Each corner of a model-aircraft servo is held by a wood screw through a soft rubber grommet. Without something hard inside, the owner crushes the rubber and it stops absorbing vibration. Design that insert.

Taking the grommet's underside as zero, the rubber is 5.7 mm high when free and has a 2.9 mm hole. The screw is 2.5 mm over its thread and has a flange 5.6 mm across, which comes down from above. The wooden rail lies below. The rubber should end up squeezed by about 1 mm. The four mounts together take a sideways pull of 111 N. The insert is pushed in from below at the factory and must not fall out in the post. It must not dig into the wood. We need 200,000 a year.

A flanged tube does this: the screw's flange lands on the tube's end, and the lower flange spreads the load on the wood.

At 200,000 a year I draw it from 0.25 mm brass strip, since C260 takes a deep draw; turning would waste most of a bar. The tube ends 4.75 mm above the grommet's underside, so the rubber is squeezed 0.95 mm before metal meets metal.

The outside is 3.1 mm, 0.2 mm more than the rubber's hole, which holds the eyelet in place. That leaves 2.6 mm inside for the 2.5 mm screw. The flange is 5 mm across. The bend from tube to flange has a 0.5 mm radius, twice the strip's thickness, and the rounded edge below does not dig into the wood. The metal would tear if drawn straight to this shape: the blank is nearly 9 mm across, about three times the tube, and one draw manages about two. So the tube is drawn in three or four steps, at first over a radius of at least 1 mm, four times the thickness, and the bend is struck down to 0.5 mm at the end.

The part in CadQuery (millimetres):

```python
"""Eyelet. The flange lies under z = 0; the tube limits how far a screw squeezes the grommet."""

import cadquery as cq

EYELET_D, EYELET_T, EYELET_L, EYELET_FLANGE_D, EYELET_R = 3.1, 0.25, 5, 5, 0.5

outside, inside = EYELET_D / 2, EYELET_D / 2 - EYELET_T
eyelet = (
    cq.Workplane("XZ")
    .moveTo(outside + EYELET_R, -EYELET_T)
    .lineTo(EYELET_FLANGE_D / 2, -EYELET_T)
    .lineTo(EYELET_FLANGE_D / 2, 0)
    .lineTo(outside + EYELET_R, 0)
    .tangentArcPoint((outside, EYELET_R), relative=False)
    .lineTo(outside, EYELET_L - EYELET_T)
    .lineTo(inside, EYELET_L - EYELET_T)
    .lineTo(inside, EYELET_R)
    .tangentArcPoint((outside + EYELET_R, -EYELET_T), relative=False)
    .close()
    .revolve(360, (0, 0, 0), (0, 1, 0))
)

result = eyelet
```
